A battery isolator and fuse box must hang where a technician can reach it through the right side of a robot's cover. The same part holds that cover down at two points.

Heights are from the floor plate's top; lengths are from the middle between the cover's screws; depth is inward from the box's back.

- Box: 110 x 40 x 40 mm, 0.26 kg, centred 33.5 rearward and 126 high. Its back faces outward, with a field of 76 x 30 for knob and fuses. M4 threads are 49 to each side of its centre, at 113 and 126 high. The upper pair takes the screws of an outer lid.
- Cover: M4 screws from above at ±103.5, 34.5 deep, seats 145 high.
- Floor: M5 threads at ±70, 12.5 deep.
- A pivot pin with a 44 mm flange, 18.5 rearward and 42 high, crosses the box's back plane and is drawn outward.

Make 1,000 a year.

The pivot pin stands right where an upright sheet would go, so the frame straddles it. An opening 116 wide and 72 high leaves two legs of 24 mm, each with its own foot and screw. The pin's flange reaches 64 high, so it can be drawn out with the frame in place.

Above the opening a 38 mm band joins the legs and carries the box. The fuse field looks out through a notch 80 wide, which starts 110 high and is open at the top, where the web ends at 135. Four 4.5 mm holes beside it serve the box and the lid's screws.

It is 3 mm S235, laser cut, bent inward at feet and tabs, and powder coated. The two tabs are 22 wide with 5.4 mm holes for press-in M4 nuts, because the sheet is too thin to tap well.

CAD program (CadQuery, mm):

```python
"""Fuse box frame."""

import cadquery as cq

FRONT, REAR = -1, 1
LEFT, RIGHT = -1, 1
ENDS = (FRONT, REAR)

CLEARANCE = {3: 3.4, 4: 4.5, 5: 5.5, 6: 6.6, 8: 9.0}
GROUND_CLEARANCE = 20
BASE_T = 8
FLOOR = GROUND_CLEARANCE + BASE_T
DECK_SCREW_X = (98, 305)
DECK_SCREW_Y = {FRONT: (267, 234), REAR: (267, 267)}
DECK_SEAT = {FRONT: 206, REAR: 173}
FRAME_T = 3
FRAME_Y, FRAME_FOOT, FRAME_TAB_END, FRAME_TAB_W = 303, 281, 12, 22
FRAME_MID = sum(DECK_SCREW_X) / 2
FRAME_SCREW_Y, FRAME_FOOT_HALF, FRAME_BOLT = 289, {FRONT: 55, REAR: 82}, {FRONT: 40, REAR: 70}
FRAME_ARCH = (116, 72)  # a rear frame straddles the side pivot
SIDE_UNIT_X = 235
SIDE_UNIT_Z = 154
SIDE_UNIT_BOLTS, HATCH_BOLTS = ([(e * 49, z) for e in ENDS] for z in (-13, 0))
FUSE_WINDOW = (80, 32)


def folded(foot, tab, top, t, span):
    """Bent sheet with a foot, web and tabs: square bends with an inside radius of one thickness."""
    return (
        cq.Workplane("XZ", origin=(0, span, 0))
        .polyline([
            (foot, 0), (t / 2, 0), (t / 2, top), (tab, top),
            (tab, top - t), (-t / 2, top - t), (-t / 2, t), (foot, t),
        ])
        .close()
        .extrude(2 * span)
        .edges("|Y and >>X[-2]").fillet(t)
        .edges("|Y and >X").fillet(2 * t)
    )


def window(width, height, radius, centre=(0, 0)):
    """A rounded rectangular cutter through the web."""
    return (
        cq.Workplane("YZ", origin=(-FRAME_Y, 0, 0))
        .center(*centre)
        .rect(width, height)
        .extrude(2 * FRAME_Y)
        .edges("|X").fillet(radius)
    )


FRAME_TABS = [x - FRAME_MID for x in DECK_SCREW_X]
CLINCH_HOLE = {3: 4.2, 4: 5.4}
end = REAR
side = RIGHT

nuts = [(y - FRAME_Y, -end * side * along) for along, y in zip(FRAME_TABS, DECK_SCREW_Y[end])]
top, span, t = DECK_SEAT[end] - FLOOR, FRAME_TABS[1] + FRAME_TAB_W / 2, FRAME_T
half = [
    (FRAME_FOOT_HALF[end], 0),
    (FRAME_FOOT_HALF[end], 60),
    (span, top - 30),
    (span, top),
    (span - FRAME_TAB_W, top),
    (span - FRAME_TAB_W, top - 10),
]
unit = (side * (FRAME_MID - SIDE_UNIT_X), SIDE_UNIT_Z - FLOOR)

outline = (
    cq.Workplane("YZ", origin=(-FRAME_Y, 0, 0))
    .polyline(half + [(-y, z) for y, z in reversed(half)])
    .close()
    .extrude(2 * FRAME_Y)
    .cut(window(FRAME_ARCH[0], 2 * FRAME_ARCH[1], 10))
    .cut(window(*FUSE_WINDOW, 4, centre=unit))
)

foot_holes = (
    cq.Workplane("XY")
    .pushPoints([(FRAME_SCREW_Y - FRAME_Y, way * FRAME_BOLT[end]) for way in ENDS])
    .circle(CLEARANCE[5] / 2)
    .extrude(t)
)
nut_holes = (
    cq.Workplane("XY", origin=(0, 0, top - t))
    .pushPoints(nuts)
    .circle(CLINCH_HOLE[4] / 2)
    .extrude(t)
)
unit_holes = (
    cq.Workplane("YZ", origin=(-t, 0, 0))
    .pushPoints([(unit[0] + y, unit[1] + z) for y, z in SIDE_UNIT_BOLTS + HATCH_BOLTS])
    .circle(CLEARANCE[4] / 2)
    .extrude(2 * t)
)

frame = (
    folded(FRAME_FOOT - FRAME_Y, min(DECK_SCREW_Y[end]) - FRAME_TAB_END - FRAME_Y, top, t, span)
    .intersect(outline)
    .cut(foot_holes)
    .cut(nut_holes)
    .cut(unit_holes)
)

result = frame
```
